Design the link that holds a switchgear cabinet's door open at any angle up to 100°. One end turns on a fixed pin, the other slides in a slot on the door.

With the door shut, measure from its hinge axis toward the free edge. The fixed pin stands at 125 and 30 inward. The slot's line is also 30 inward, and the pin's middle can run from 236 to 427 in it. Both pins are shoulder screws with an M5 thread 5 long, which must end in the link. Under the link at each pin sits a disc spring of 12.5 diameter that presses with 145 N; its friction holds the door. The parts that hold the pins are 4 thick and lie 0.5 below the link.

Leaning on the open door pulls the link with 900 N. 600 a year.

The length follows from the shut door. With 300 between pins, the sliding pin stands at 125 + 300 = 425, 2 short of the slot's end. At 100° the geometry brings it to 236, where the other end of the slot stops the door.

A flat bar is enough. I cut it by laser from S235 with round ends, tap both holes M5 in a jig and zinc-plate it; 8 µm of zinc leaves the threads usable, which paint would not.

It is 5 thick to take the whole thread of the shoulder screws, so no nuts are needed. The width of 16 gives the 12.5 springs a full seat. At a hole (16 - 5) x 5 = 55 mm² remain, so a pull of 900 N makes 16 MPa. It acts 5 below the link's middle, which adds up to 900 x 5 / 46 = 98 MPa in bending. Together that is about half of S235's yield, so the springs' seat sets the width.

CAD program (FreeCAD, mm):

```python
"""Door stay. The origin is on the fixed pin's axis, at the link's underside; x runs to the sliding pin, z up."""

import FreeCAD as App
import Part
from FreeCAD import Vector

STAY = (300, 16, 5)

length, width, thickness = STAY
r = width / 2

outline = Part.Wire([
    Part.LineSegment(Vector(0, -r, 0), Vector(length, -r, 0)).toShape(),
    Part.Arc(Vector(length, -r, 0), Vector(length + r, 0, 0), Vector(length, r, 0)).toShape(),
    Part.LineSegment(Vector(length, r, 0), Vector(0, r, 0)).toShape(),
    Part.Arc(Vector(0, r, 0), Vector(-r, 0, 0), Vector(0, -r, 0)).toShape(),
])
stay = Part.Face(outline).extrude(Vector(0, 0, thickness))

for x in (0, length):
    stay = stay.cut(Part.makeCylinder(2.5, thickness, Vector(x, 0, 0)))  # M5

result = stay
Part.show(result)
```
